A hydraulic pump draws up to 80 L/min of mineral oil from a tank in the machine's base. I need the short pipe that carries the oil through the tank's side wall.

The wall is 20 mm thick, with a 48 mm hole, and the pipe is welded into it. Measured from the middle of the wall, a strainer screws on inside and a ball valve with the pump's hose outside. Both have G1 1/2 female threads and take 18 mm of pipe, and their end faces sit 42 mm from the middle. The space between them and the wall is needed for the welds.

Suction must stay easy: keep the oil near 1 m/s. The only other load is the weight of the valve and its hose. We need 60 a year.

Flow sets the bore. At 38 mm the area is 1,134 mm², and 80 L/min is 1,333,000 mm³/s, so the oil moves at 1.2 m/s.

The outside is 48 mm, which fits the hole in the wall and is also almost exactly the size of a G1 1/2 thread. The threads can therefore be cut on the tube itself, with no collar or reducer. Under them about 3.4 mm of wall is left, ample for a valve and a hose end.

The pipe is 120 mm long and alike at both ends, so it can't be fitted the wrong way round. Each end has 20 mm of thread. The plain 48 mm length between lies in the wall and stands out by 25 mm on each side, which leaves room for a weld.

It is turned from S235 tube, which welds well to the base.

The model, in CadQuery:

```python
"""Suction pipe, along z from one end; the middle of the tank's wall is at z = 60."""

import cadquery as cq

G112 = (47.8, 2.309)
SUCTION_D, SUCTION_BORE, SUCTION_L = 48, 38, 120
PIPE_THREAD_L = 20

# threaded ends, chamfered
pipe = (
    cq.Workplane("XY")
    .circle(G112[0] / 2)
    .extrude(SUCTION_L)
    .faces("<Z or >Z")
    .edges()
    .chamfer(1)
)

# full diameter between the threads
middle = (
    cq.Workplane("XY")
    .workplane(offset=PIPE_THREAD_L + 5)
    .circle(SUCTION_D / 2)
    .extrude(SUCTION_L - 2 * (PIPE_THREAD_L + 5))
)

result = pipe.union(middle).faces(">Z").workplane().hole(SUCTION_BORE)
```
